- Keeps a row of 5 mm balls in a carriage when it is drawn out of its track, and lifts the balls out of the row at each end.
- Datum: x from the middle of the balls' end turns, y from the carriage's middle.
- Ball centres run at x = 5.5 from y = -50 to 50, then round a half turn of 5.5 mm radius at each end.
- The track has a channel behind the balls: 1.6 mm wide, floor at x = 9.4. The wire must touch neither it nor the loaded balls.
- End caps run from y = ±50 to ±60. Each has a slot 1.2 mm wide to ±56.5, then a hole along y at x = 6.16, tapering from 1.15 to 1 mm.
- 2000 a year, greased.

Only a thin, springy piece fits behind the balls, so this is 1 mm hard-drawn spring wire, bent in one plane.

The straight part lies at x = 8.65. That leaves 0.15 mm to the balls, so it carries none of their load but catches them as soon as the track is gone. Behind it 0.25 mm remains to the channel's floor, and 0.3 mm on either side.

At each end the wire curves at 8.65 mm radius about the same centre as the ball turn, for 40°. The gap to the balls stays the same there, and they leave the row on a tangent instead of meeting a step.

A reverse bend of 2 mm radius then brings the wire parallel to the travel at x = 6.16, and a 2.8 mm tail enters the tapered hole, which holds it. The tips end at y = ±59.6, inside the caps.

The part in build123d (millimetres):

```python
"""Retaining wire. x = 0 in the middle of the turns. It runs in the raceway's root channel and keeps the loaded row in the carriage;
its ends curve with the turns, lift the balls out of the row on the tangent, and stick in the return caps."""

from build123d import *

BALL_D = 5
TURN_R = 5.5
WIRE_D = 1
WIRE_GAP = 0.15
WIRE_ANGLE = 40
WIRE_KNEE_R = 2
WIRE_TAIL = 2.8
WIRE_R = TURN_R + BALL_D / 2 + WIRE_GAP + WIRE_D / 2
BODY_L = 100
SIDES = (1, -1)

with BuildPart() as wire:
    with BuildLine() as path:
        Line((WIRE_R, -BODY_L / 2), (WIRE_R, BODY_L / 2))
        for k in SIDES:
            scoop = JernArc((WIRE_R, k * BODY_L / 2), (0, k), WIRE_R, k * WIRE_ANGLE)
            knee = JernArc(scoop @ 1, scoop % 1, WIRE_KNEE_R, -k * WIRE_ANGLE)
            Line(knee @ 1, knee @ 1 + (0, k * WIRE_TAIL))
    with BuildSketch(path.wire() ^ 0):
        Circle(WIRE_D / 2)
    sweep(path=path.wire())

result = wire.part
```
